- One a year, for a plotter used indoors.
- It is the outer skin at the right end of a hollow beam, 142 mm high, and closes back, top and bottom.
- All sizes run from the beam's right end, its mid-height and the outer face of its back.
- Two neighbouring skin sections, above and below mid-height, end 158.6 mm from the right end. A 13 mm gap between them continues as a slot in this part's back.
- Their fingers are 3.8 mm wide and 3 mm long on 8 mm pitch, centred 11 to 59 mm either side of mid-height, and 12 to 60 mm forward on top and bottom.
- A double cross wall stands 60 to 66 mm from the right end. Its tongue is glued to the inside of the back at mid-height, and brings in up to 60 N along the beam.
- The end wall fits inside, 136 mm high.
- A front strip lies from 65 to 68 mm forward.

Back, top and bottom in one piece make a channel, which keeps the beam's end square without a corner joint. It is 3 mm card, laser-cut, scored and folded twice: 142 mm outside, so 136 mm inside for the end wall, with flanges 65 mm deep that stop behind the front strip.

The length is 158.4 mm, 0.2 mm short of the neighbours for glue. The seam edge has 28 notches, 4.2 mm wide and 3 mm deep, so each finger enters with 0.2 mm a side.

The slot carries on the 13 mm gap from the seam edge and stops 77.5 mm from the right end, with corners of 4 mm radius. That leaves 11.5 mm of whole back before the cross wall, so its tongue lands on solid card. Beside the slot the section is still about 750 mm², and 60 N gives 0.08 MPa.

The model, in build123d:

```python
"""Shell right. The origin is at the part's mid-length, 79.2 mm from the beam's right end, at mid-height on the outer face of the back. +Y runs to the right end, +X down and +Z forward."""

from build123d import *

T = 3
FOLD_R = T  # each fold is scored from outside, and glue is run into the open score; the crease is drawn round
LINER = 0.4  # paper face of the leg at the beam's left end; the leg is BOARD thick, and the beam begins behind it
CORE = 14
BOARD = CORE + 2 * LINER
SEAM = 0.2  # glued joint between two panels
BEAM_H = 142
BEAM_D = 68
STAGE_L = 550
STAGE_X0 = BOARD
STAGE_X = STAGE_X0 + STAGE_L / 2
SHELL_SEAMS = (169, 393)  # from the stage's left end; the blanks fit a bed of 600 x 300
FINGER_W = 4  # of the joints at these seams
FINGER_L = 3
SLOT_L = 395
SLOT_W = 13
SLOT_R = 4


def folded(span, flap, y0, y1, start=None):
    """A web on XY, span wide, with a flap folded up at each side. With start, the web begins at that x and has only its +x flap."""
    half = span / 2
    with BuildPart() as fold:
        with BuildSketch(Plane.XZ.offset(-y1)):
            with BuildSketch() as outside:
                Rectangle(span, flap, align=(Align.CENTER, Align.MIN))
                fillet(outside.vertices().group_by(Axis.Y)[0], FOLD_R + T)
            with BuildSketch(mode=Mode.SUBTRACT) as inside:
                with Locations((0, T)):
                    Rectangle(span - 2 * T, flap, align=(Align.CENTER, Align.MIN))
                fillet(inside.vertices().group_by(Axis.Y)[0], FOLD_R)
            if start is not None:
                with Locations((start, 0)):
                    Rectangle(half - start, flap, align=(Align.MIN, Align.MIN), mode=Mode.INTERSECT)
        extrude(amount=y1 - y0, dir=(0, -1, 0))
    return fold.part


NOTCHED, FINGERED = (FINGER_L - SEAM) / 2, (FINGER_L + SEAM) / 2  # the end sections reach past a seam; the middle one ends short of it, and has the fingers
SECTIONS = [(0, SHELL_SEAMS[0] + NOTCHED), (SHELL_SEAMS[0] + FINGERED, SHELL_SEAMS[1] - FINGERED), (SHELL_SEAMS[1] - NOTCHED, STAGE_L)]
SECTION_L = [end - start for start, end in SECTIONS]
SECTION_X = [STAGE_X0 + (start + end) / 2 for start, end in SECTIONS]


def fingers(more, *sides):
    """A cut across the shell's fingers, along its back and along these flaps."""
    bend = FOLD_R + T
    steps = [bend + (2 * k + 1.5) * FINGER_W for k in range(int((BEAM_D - T - bend) / FINGER_W / 2))]
    with BuildSketch(Plane.XZ) as cut:
        with Locations(*[(side * (BEAM_H / 2 - step), T / 2) for side in sides for step in steps]):
            Rectangle(FINGER_W + more, T)
        with Locations(*[(side * (BEAM_H - T) / 2, step) for side in sides for step in steps]):
            Rectangle(T, FINGER_W + more)
    return cut.sketch


section = 2

half = SECTION_L[section] / 2
with BuildPart() as shell:
    add(folded(BEAM_H, BEAM_D - T, -half, half))
    with BuildSketch():
        with Locations((0, STAGE_X - SECTION_X[section])):
            RectangleRounded(SLOT_W, SLOT_L, SLOT_R)
    extrude(amount=T, mode=Mode.SUBTRACT)
    extrude(Pos(Y=(1 - section) * half) * fingers(SEAM, -1, 1), amount=FINGER_L, both=True, mode=Mode.SUBTRACT)

result = shell.part
```
